An air drill's side handle has to sit at any angle round the barrel and come off the tool. Please design the piece that joins the two; 6,000 a year.

All distances are from the drill's axis. The barrel is plain steel, 42 mm in diameter. The chuck in front of it is also 42 mm, and the piece should slide off over that. The handle ends in an M12 × 1.5 stud, 14 mm long, whose 18 mm shoulder seats at 37 mm. Its soft grip has a 17.2 mm bore and reaches inwards to 24 mm, so whatever stands there has to fit inside it.

When the drill stalls, 24 N m tries to turn the piece on the barrel. Hands and barrel may be oily, so I want twice that in reserve.

Any angle on a plain barrel means a friction clamp. I use a band 16 mm wide, bored to 42.1 mm and slit by 1.5 mm, which an M5 screw draws shut 26 mm from the axis. With 4 kN in the screw and friction of 0.1 it holds 2π × 0.1 × 4,000 × 0.021 = 53 N m, a little over twice the load.

The plain part of the ring is 2.45 mm thick and sees 4,000 / 39 = 100 MPa of tension. Towards the slit and the handle's boss the band thickens along straight flanks.

The boss must pass inside the grip, so it is 15.6 mm across. That leaves only 1.8 mm of wall round the M12 thread, which is a reason to use 42CrMo4. Ring, lug and boss would waste much bar, so the band is investment cast, then bored, tapped, slit and chromed. Only friction holds it along the barrel.

The part in CadQuery (millimetres):

```python
"""Handle band."""

from math import cos, radians, sin
import cadquery as cq

CASE_D = 42
BAND_W = 16
BAND_D = 47
BAND_BORE = 42.1
GUSSET = 58  # degrees each side of the boss and of the slit over which the band thickens
LUG_Y, SLIT_W = 31.5, 1.5  # the band is slit through the lug, a quarter turn from the boss
CLAMP_D = 5
CLAMP_L = 16
CLAMP_Y = 26
CLAMP_SEAT = 6.5
STUD_D = 12
BOSS_END = 37


def polar(r, angle):
    return r * cos(radians(angle)), r * sin(radians(angle))


def band_blank(bore):
    """The band as cast, without its slit and holes; the boss lies on +x and the lug on +y."""
    r = BAND_D / 2
    foot, lug = ((r - reach * cos(radians(GUSSET))) / sin(radians(GUSSET)) for reach in (r, LUG_Y))
    band = (
        cq.Workplane("XY")
        .workplane(offset=-BAND_W / 2)
        .moveTo(*polar(r, 90 + GUSSET))
        .threePointArc((-r, 0), polar(r, -GUSSET))
        .lineTo(r, -foot)
        .lineTo(r, foot)
        .lineTo(lug, LUG_Y)
        .lineTo(-lug, LUG_Y)
        .close()
        .extrude(BAND_W)
        .edges("|Z")
        .edges(">X or >Y")
        .fillet(3)
        .faces("|Z")
        .edges()
        .fillet(0.8)
    )
    boss = (
        cq.Workplane("YZ")
        .workplane(offset=CASE_D / 3)
        .circle(BAND_W / 2 - 0.2)
        .extrude(BOSS_END - CASE_D / 3)
    )
    inside = cq.Workplane("XY").workplane(offset=-BAND_W).circle(bore / 2).extrude(2 * BAND_W)
    return band.union(boss).cut(inside)


CLAMP_HOLE, CLAMP_HEAD_ROOM = 5.5, 9

clamp_axis = cq.Workplane("YZ", origin=(0, CLAMP_Y, 0))

result = (
    band_blank(BAND_BORE)
    .cut(cq.Workplane("YZ").circle(STUD_D / 2).extrude(BOSS_END))
    .cut(cq.Workplane("XY").box(SLIT_W, 2 * LUG_Y, BAND_W, centered=(True, False, True)))
    .cut(clamp_axis.workplane(offset=-CLAMP_SEAT).circle(CLAMP_HEAD_ROOM / 2).extrude(-CLAMP_L))
    .cut(clamp_axis.circle(CLAMP_HOLE / 2).extrude(-CLAMP_SEAT))
    .cut(clamp_axis.circle(CLAMP_D / 2).extrude(BAND_D / 2))
)
```
